This plate lets the loader's sprung pins hold the lower edge of a fork frame. It goes on the left half. Measure sideways from the frame's centre, back from the plane where the carrier bears, and down from the lower beam's underside.

The plate is welded under that beam, which reaches 108 mm ahead of the plane, and to a side plate at 570 mm. Its upper face must break downward at the plane and slope 35° below horizontal. Depending on the loader, a pin comes down at 262 or at 400 mm. The openings must be 65 and 90 mm wide, and the pin bears on their rear edges, 46 mm behind the plane.

When the driver presses the fork tips on the ground, the pin pushes rearward on that edge with 18 kN, and nothing may stay bent. Stay within 80 mm down and 100 mm back. 3,000 a year; mud and stones.

One bent plate gives both the weld face under the beam and the slope: S355, 12.7 mm, laser cut and bent 35°. The inside radius is 38.1 mm, three thicknesses, to bend this plate without cracking. The bend starts 16 mm ahead of the plane, so the two upper faces, if extended, meet exactly on it.

The plate is 375 mm long, from 195 to 570 mm off centre, which takes in both pin positions and reaches the side plate. A 56 mm leg lies under the beam. The flange is 72 mm long.

The openings run right through the bend and end 40 mm down the flange, where the pin bears. That leaves a strip 32 mm wide and 12.7 mm thick to take the 18 kN. I estimate 225 to 316 MPa there, depending on the pin's taper, against a yield of 355. The margin is thin and needs a test. The opening corners have a 6 mm radius.

The model, in CadQuery:

```python
"""Left latch plate. side: -1 left, 1 right. It is fitted upside down, turned over about y; the openings run right through the bend.

The origin is on the weld face where the bend starts: 16 mm ahead of the carrier's plane, 382.5 mm left of the frame's centre.
"""

import math

import cadquery as cq

THICK = 12.7
POCKET = 1140  # between the side plates, for an SAE J2513 loader carrier
LATCH_L, LATCH_T, LATCH_LEG, LATCH_FLANGE, LATCH_R, LATCH_BEND = 375, THICK, 56, 72, 38.1, 35
LATCH_OPENINGS = [(262, 65), (400, 90)]  # x and length, for the carrier's pins
OPENING_FRONT, OPENING_REAR, OPENING_R = 14, 40, 6  # before and past the bend
LATCH_X = (POCKET - LATCH_L) / 2


def bent_plate(length, thickness, leg, radius, angle, flange):
    """A plate whose leg lies on z = 0, and which bends up from y = 0."""
    outer = radius + thickness

    def on_bend(r, degrees, along=0):
        a = math.radians(degrees)
        return (r * math.sin(a) + along * math.cos(a), outer - r * math.cos(a) + along * math.sin(a))

    return (
        cq.Workplane("YZ")
        .moveTo(-leg, 0)
        .lineTo(0, 0)
        .threePointArc(on_bend(outer, angle / 2), on_bend(outer, angle))
        .lineTo(*on_bend(outer, angle, flange))
        .lineTo(*on_bend(radius, angle, flange))
        .lineTo(*on_bend(radius, angle))
        .threePointArc(on_bend(radius, angle / 2), (0, thickness))
        .lineTo(-leg, thickness)
        .close()
        .extrude(length / 2, both=True)
    )


def opening(x, length, y_min, y_max):
    """A cutter with rounded corners, upright on the XY plane."""
    return (
        cq.Workplane("XY")
        .box(length, y_max - y_min, 2 * LATCH_FLANGE)
        .edges("|Z")
        .fillet(OPENING_R)
        .translate((x, (y_min + y_max) / 2, 0))
    )


side = -1

bend_z = LATCH_R + LATCH_T
overlap = LATCH_R / 2 + OPENING_R
plate = bent_plate(LATCH_L, LATCH_T, LATCH_LEG, LATCH_R, LATCH_BEND, LATCH_FLANGE)
for x, length in LATCH_OPENINGS:
    x_mid = side * (LATCH_X - x)
    on_leg = opening(x_mid, length, -OPENING_FRONT, overlap)
    on_flange = opening(x_mid, length, -overlap, OPENING_REAR).rotate((0, 0, bend_z), (1, 0, bend_z), LATCH_BEND)
    plate = plate.cut(on_leg).cut(on_flange)

result = plate
```
